This is the front end of an oil-filled shoulder drive for an underwater robot arm. It carries the output shaft's bearings and joins bracket, gearbox and case. Eighteen a year.

Stations in mm, rearward from the bracket's rear face:

- Bracket: 44 pilot hole, 12 thick; six M6 screws on a 60 circle, reaching 13 past its face.
- Shaft seal 20 x 35 x 7, at the front.
- Bearing pair 20 x 42 x 24, from 5 to 29, held by a 42 circlip.
- Case: 76 outside, starts at 26; 67 seal bore to 34.5, then an M65 x 1.5 internal thread to 45.5.
- Gearbox: face at 44, 42 spigot 3 long, six M4 screws on a 52 circle.
- Output torque 20 N·m, peak 50; 424 N across the shaft, 28 ahead of the bracket face.
- Oil 0.8 bar above the surrounding sea, at 6,000 m.

Seal, bearings, gearbox and case must share one axis, so this is a turned part, made in two set-ups. 6061-T6 machines easily and is hard anodised against sea water. The oil balances the sea, so the walls carry no depth pressure.

From the front come a 43.96 mm pilot, 6 long, and the 35 mm seal seat. Behind a shoulder lies the 41.99 mm bearing bore, with a circlip groove. The bore runs on to the rear face, where it also centres the gearbox.

Outside, a 76 mm body meets the case. Behind it a 66.94 mm land carries an O-ring, whose 2 mm cord is squeezed by 20%, and then the M65 x 1.5 thread.

The six M6 threads are 16 mm deep. The six M4 threads from the rear are 12 mm deep and turned 30° from them. At 50 N·m each M4 screw holds 50/(6 x 0.026) = 320 N.

The model, in build123d:

```python
"""Drive nose. Z runs rearward from the front of the pilot; the bracket's rear face is at z = 6.

Constants ending in _S are stations from the plane of the load across the shaft, 28 ahead of that face.
"""

from collections import namedtuple
from math import cos, radians, sin
from build123d import *

Bore = namedtuple("Bore", "at way d depth thread pitch", defaults=(0, 0))
PITCH = {3: 0.5, 4: 0.7, 5: 0.8, 6: 1, 8: 1.25, 10: 1.5, 12: 1.75, 16: 2}
Z = Vector(0, 0, 1)
LOW = (Align.CENTER, Align.CENTER, Align.MIN)


def polar(radius, angle):
    return radius * cos(radians(angle)), radius * sin(radians(angle))


def ring(radius, count, start=0):
    return [polar(radius, start + 360 * k / count) for k in range(count)]


def tapped(at, way, d, thread, pitch=0):
    """A blind thread, drilled three pitches deeper."""
    return Bore(at, way, d, thread + 3 * (pitch or PITCH[d]), thread, pitch)


BRACKET_T = 12
DRIVE_D = 76
PILOT_D = 44
DRIVE_SCREW_R = 30
CASE_THREAD = 65
CASE_SEAL = 67
BRACKET_S = 16
NOSE_S = 22
CASE_S = 54
SEAL_D = 35
SEAL_W = 7
BEARING_FIT = 0.01
PAIR_S = 33
PAIR_D = 42
PAIR_W = 24
CLIP_GROOVE = (44.5, 1.85)
GEAR_S = 72
GEAR_SCREW_R = 26
RING_GROOVE, RING_DEPTH, NOSE_RING_S = 2.7, 1.6, 56


def chamfered(points):
    """An outline whose corners with a third number are cut by that much."""
    out = []
    for before, corner, after in zip(points[-1:] + points, points, points[1:] + points[:1]):
        here = Vector(*corner[:2])
        ends = [here + (Vector(*p[:2]) - here).normalized() * corner[2] for p in (before, after)] if len(corner) > 2 else [here]
        out += [(p.X, p.Y) for p in ends]
    return out


def groove(r, root, start, width):
    return [(r, start), (root, start), (root, start + width), (r, start + width)]


THREAD_R = CASE_THREAD / 2
THREAD_ROOT = CASE_THREAD / 2 - 1.1
THREAD_RELIEF = 3
NOSE_FACE, NOSE_BODY, NOSE_L = BRACKET_S + BRACKET_T - NOSE_S, CASE_S - NOSE_S, GEAR_S - NOSE_S
NOSE_LAND, NOSE_SEAT = NOSE_BODY + 6.5, PAIR_S - NOSE_S
PAIR_BORE_R = (PAIR_D - BEARING_FIT) / 2
GEAR_SCREWS = ring(GEAR_SCREW_R, 6, 30)
NOSE = chamfered([
    (SEAL_D / 2, 0, 0.6), (PILOT_D / 2 - 0.02, 0, 0.5), (PILOT_D / 2 - 0.02, NOSE_FACE), (DRIVE_D / 2, NOSE_FACE, 0.8), (DRIVE_D / 2, NOSE_BODY, 0.8),
    (CASE_SEAL / 2 - 0.03, NOSE_BODY), *groove(CASE_SEAL / 2 - 0.03, CASE_SEAL / 2 - RING_DEPTH, NOSE_RING_S - NOSE_S, RING_GROOVE),
    (CASE_SEAL / 2 - 0.03, NOSE_LAND, 0.3), (THREAD_ROOT, NOSE_LAND), (THREAD_ROOT, NOSE_LAND + THREAD_RELIEF), (THREAD_R, NOSE_LAND + THREAD_RELIEF),
    (THREAD_R, NOSE_L, 1), (PAIR_BORE_R, NOSE_L, 0.6), *groove(PAIR_BORE_R, CLIP_GROOVE[0] / 2, NOSE_SEAT + PAIR_W, CLIP_GROOVE[1])[::-1],
    (PAIR_BORE_R, NOSE_SEAT), (15, NOSE_SEAT), (15, SEAL_W + 0.5), (SEAL_D / 2, SEAL_W + 0.5)])
NOSE_BORES = [tapped((*p, NOSE_FACE), Z, 6, 16) for p in ring(DRIVE_SCREW_R, 6)] + [tapped((*p, NOSE_L), -Z, 4, 12) for p in GEAR_SCREWS]


def drill(bores):
    """Cuts the bores. A thread is drawn plain, at its major diameter; the core hole runs on below it."""
    for bore in bores:
        with Locations(Plane(bore.at, z_dir=bore.way)):
            Cylinder(bore.d / 2, bore.thread or bore.depth, align=LOW, mode=Mode.SUBTRACT)
            if 0 < bore.thread < bore.depth:
                Cylinder((bore.d - (bore.pitch or PITCH[bore.d])) / 2, bore.depth, align=LOW, mode=Mode.SUBTRACT)


def half_section(points):
    with BuildSketch(Plane.XZ) as sketch:
        Polygon(*points, align=None)
    return sketch.sketch


profile = NOSE
bores = NOSE_BORES

with BuildPart() as piece:
    revolve(half_section(profile), Axis.Z)
    drill(bores)

result = piece.part
```
